A flight camera 19 or 20 mm wide hangs between two plates 23 mm apart, and this piece in the left plate must damp its vibration, take up the 1.5 to 2 mm gap and hold by friction a tilt that is set by hand. Measured from the camera's M2 side screw, aft and up, the plate's hole has corners at (−3.7, 4.6), (−3.7, −6.6), (0.1, −6.6), (5.4, 1.6) and (0.6, 4.6); it passes through 4.1 mm of metal and is 0.6 mm wider all round for the outer 3 mm. The screw runs in an aluminium sleeve 3.8 mm across and 3.3 mm long overall, with a 6 x 0.6 mm collar at its outer end, and the yearly need is 1,500.

Silicone, compression moulded, is soft enough both to damp and to grip. The body follows the hole's five corners, so it cannot turn with the camera, and is 0.25 mm oversize on every side to sit tight.

A flange 1 mm thick runs in the wider part of the hole. That leaves 2 mm of travel before it meets the step, just what a 19 mm camera needs.

The bore is 3.3 mm, so it clings to the 3.8 mm sleeve, and a recess 0.6 mm deep sinks the collar. Between collar and camera lie 3.5 mm of silicone, but the sleeve's shank is only 2.7 mm long. Tightening the screw therefore squeezes the silicone by 0.8 mm, or 23 %, and then the sleeve's tip seats on the camera. The friction no longer depends on how hard the screw is turned.

CAD program (build123d, mm):

```python
"""Left damper, drawn where it sits in the craft.

x runs to the left from midway between the two plates, y aft and z up; the camera's side screw lies at y = -68.6, z = 26.2.
"""

import functools
import math
from build123d import *

CHEEK_IN = 11.5
CHEEK_FLOOR = 15.6
DAMPER_WINDOW = [(-72.3, 30.8, 2), (-72.3, 19.6, 1.8), (-68.5, 19.6, 2), (-63.2, 27.8, 1.6), (-68, 30.8, 3)]
CAMERA_AXIS = (-68.6, 26.2)  # M2 side screws of a camera 19 or 20 wide
DAMPER_GRIP, DAMPER_FLANGE, DAMPER_FLANGE_T = 0.25, 0.6, 1  # silicone of 60 Shore A; its five-cornered window keeps it from turning
CAMERA_SLEEVE_D = 3.8
CAMERA_COLLAR_D = 6
CAMERA_COLLAR_T = 0.6


def outline(corners):
    """A face through corners (a, b) or (a, b, radius), with an arc wherever a radius is given."""
    points = [Vector(*c[:2]) for c in corners]
    if sum(p.cross(q).Z for p, q in zip(points, points[1:] + points[:1])) < 0:
        return outline(corners[::-1])
    ends, edges = [], []
    for before, at, after, corner in zip(points[-1:] + points, points, points[1:] + points[:1], corners):
        if len(corner) == 2:
            ends.append((at, None, at))
            continue
        back, on = (before - at).normalized(), (after - at).normalized()
        half, r = math.radians(back.get_angle(on)) / 2, corner[2]
        ends.append((at + back * r / math.tan(half), at + (back + on).normalized() * (r / math.sin(half) - r), at + on * r / math.tan(half)))
    for (start, middle, end), following in zip(ends, ends[1:] + ends[:1]):
        if middle is not None:
            edges.append(Edge.make_three_point_arc(start, middle, end))
        edges.append(Edge.make_line(end, following[0]))
    return Face(Wire(edges))


def side_plane(x):
    return Plane.YZ.offset(x)


def grown(corners, by):
    return Face(outline(corners).outer_wire().offset_2d(by, Kind.INTERSECTION))


@functools.cache
def make_left_damper():
    with BuildPart() as part:
        with BuildSketch(side_plane(CHEEK_FLOOR)):
            add(grown(DAMPER_WINDOW, DAMPER_GRIP))
        extrude(amount=CHEEK_IN - CHEEK_FLOOR)
        with BuildSketch(side_plane(CHEEK_FLOOR)):
            add(grown(DAMPER_WINDOW, DAMPER_FLANGE))
        extrude(amount=-DAMPER_FLANGE_T)
        with Locations(side_plane(CHEEK_FLOOR)):
            with Locations(CAMERA_AXIS):
                CounterBoreHole(CAMERA_SLEEVE_D / 2 - DAMPER_GRIP, CAMERA_COLLAR_D / 2 + 0.1, CAMERA_COLLAR_T)
    return part.part


result = make_left_damper()
```
